Background: a walking aid holds a small child's thigh in a cuff, and this is the layer against the leg. Heights are from the knee axis, angles from the middle of the back.

- It lines a cone of 44 mm radius at −35 mm and 51 mm at +125 mm.
- A rigid shell behind the thigh holds it from 60 to 100 mm, over 60° to each side, and from 48 to 60 mm only on a strip 38 mm wide in the middle.
- A 25 mm strap runs round outside it at 43 mm and draws it shut at the front.
- Between strap and pad a fabric band, 1.5 mm thick, lies round the front from 4 to 81 mm.
- Up to 240 N between leg and cuff.
- The knee bends to 105°, so the back must stay free below 30 mm.
- Four eyelets with 4.4 mm barrels, for a grip of 4 mm, sit 95° to each side at +1 and −23 mm.
- Worn over thin clothing, for an hour at a time.
- Yearly need: 120.

The strap alone would press on a strip 25 mm high: 240 N over 25 × 95 mm is about 100 kPa. So the pad is 62 mm high at the front, which would bring it to about 41 kPa if all of it pressed evenly. But 4 mm of soft foam spreads the strap's pull only about 4 mm past each edge: 240 N over 33 × 95 mm is about 77 kPa. The band spreads it further, but it is cloth and bends, so reckon with up to 77 kPa. That is only a quarter less than under the strap alone, so the cuff needs a stiff strip as well: 1.5 mm polypropylene with rounded corners, from 16 to 70 mm and 60° to each side of the front, sewn on the band under the strap. It ends 4 mm inside the pad's edges, so that the foam presses over its full height: 240 N over 62 × 82 mm is about 47 kPa. Whether the child's skin bears that for an hour is still open: start with a quarter of an hour, and lengthen it only if the redness fades within half an hour.

I cut it flat from 4 mm foam with cloth on both faces and wrap it. The cone is shallow enough for one flat piece without darts, and a cut file needs no tool. Laid out it is about 295 mm wide. It reaches 178° to each side, so its ends almost meet when the strap is drawn.

At the back the lower edge lies 34 mm above the knee axis, which keeps foam out of the bend, and the upper edge rises to 114 mm to cover the whole area that the shell holds. Beside the knee two wings run down to −37 mm, because the eyelets need material there. The corners are rounded generously, so that an edge tape can follow them.

The part in FreeCAD (millimetres):

```python
"""Thigh pad."""

import math
import FreeCAD as App
import Part
from FreeCAD import Vector

PAD_T = 4
THIGH_CONE = ((-35, 44), (125, 51))
EYELET = (4.4, 7.5)
EYELET_ANGLE = 95
EYELET_Z = (1, -23)


def polar(r, angle, at=(0, 0)):
    return at[0] + r * math.cos(math.radians(angle)), at[1] + r * math.sin(math.radians(angle))


def symmetric(half):
    """The corners of a whole outline, from those of its +x half."""
    return [*half, *[(-p[0], *p[1:]) for p in reversed(half)]]


def outline(*corners):
    """The edges of an outline through corners (u, v, radius)."""
    turns = []
    for before, corner, after in zip(corners[-1:] + corners[:-1], corners, corners[1:] + corners[:1]):
        at, size = Vector(corner[0], corner[1], 0), corner[2]
        a = (Vector(before[0], before[1], 0) - at).normalize()
        b = (Vector(after[0], after[1], 0) - at).normalize()
        half = a.getAngle(b) / 2
        leg = size / math.tan(half)
        turns.append((at + a * leg, at + (a + b).normalize() * (size / math.sin(half) - size), at + b * leg))
    edges = []
    for (start, middle, end), following in zip(turns, turns[1:] + turns[:1]):
        edges.append(Part.Arc(start, middle, end).toShape())
        edges.append(Part.LineSegment(end, following[0]).toShape())
    return edges


def cone_radius(cone, z):
    (z0, r0), (z1, r1) = cone
    return r0 + (r1 - r0) * (z - z0) / (z1 - z0)


def cone_slope(cone):
    return math.atan(cone_radius(cone, 1) - cone_radius(cone, 0))


def per_degree(cone):
    return math.radians((cone[0][1] + cone[1][1]) / 2)


def on_cone(cone, u, z, out):
    """u = 0 lies at the back; out is measured square to the cone."""
    x, y = polar(cone_radius(cone, z) + out * math.cos(cone_slope(cone)), 90 + u / per_degree(cone))
    return Vector(x, y, z - out * math.sin(cone_slope(cone)))


def cone_wall(cone, inner, outer, low, high, half):
    """The wall between two heights, half degrees to each side of the back."""
    corners = [on_cone(cone, -half * per_degree(cone), z, out) for z, out in ((low, inner), (low, outer), (high, outer), (high, inner))]
    profile = Part.Face(Part.makePolygon(corners + corners[:1]))
    return profile.revolve(Vector(0, 0, 0), Vector(0, 0, 1), 2 * half)


def draped(pattern, wall, cone, inner, outer, seed):
    """What lies of a wall under a flat pattern, with its edges square to the wall; seed is a point in the part to keep."""
    fence = []
    for edge in pattern:
        count = max(4, math.ceil(edge.Length / 4))
        first, last = edge.ParameterRange
        points = [edge.valueAt(first + (last - first) * k / count) for k in range(count + 1)]
        rims = []
        for out in (inner - 1, outer + 1):
            curve = Part.BSplineCurve()
            curve.interpolate(Points=[on_cone(cone, p.x, p.y, out) for p in points], Parameters=[float(k) for k in range(count + 1)])
            rims.append(curve.toShape())
        fence.append(Part.makeRuledSurface(*rims))
    pieces, _ = wall.generalFuse(fence)
    return next(part for part in pieces.Solids if part.isInside(seed, 1e-6, False))


def cuff_pattern(cone, half):
    return outline(*symmetric([(angle * per_degree(cone), z, r) for angle, z, r in half]))


def thigh_pattern():
    return cuff_pattern(THIGH_CONE, [(45, 34, 25), (78, -38, 16), (108, -36, 16), (150, 12, 10), (178, 12, 10), (178, 74, 10), (146, 74, 10), (104, 125, 18), (50, 114, 40)])


PAD_LAYER = (-PAD_T, 0)


def eyelets():
    """Their places on the thigh pad, each with its direction out of the pad."""
    spots = [[on_cone(THIGH_CONE, side * EYELET_ANGLE * per_degree(THIGH_CONE), z, out) for out in (0, 1)] for side in (1, -1) for z in EYELET_Z]
    return [(at, beyond - at) for at, beyond in spots]


cone = THIGH_CONE
pattern = thigh_pattern()
layer = PAD_LAYER
punched = eyelets()

wall = cone_wall(cone, *layer, cone[0][0] - 15, cone[1][0] + 15, 179.5)
cloth = draped(pattern, wall, cone, *layer, on_cone(cone, 0, 74, sum(layer) / 2))
for at, normal in punched:
    cloth = cloth.cut(Part.makeCylinder(EYELET[0] / 2, 3 * PAD_T, at - normal * (1.5 * PAD_T), normal))

result = cloth
Part.show(result)
```
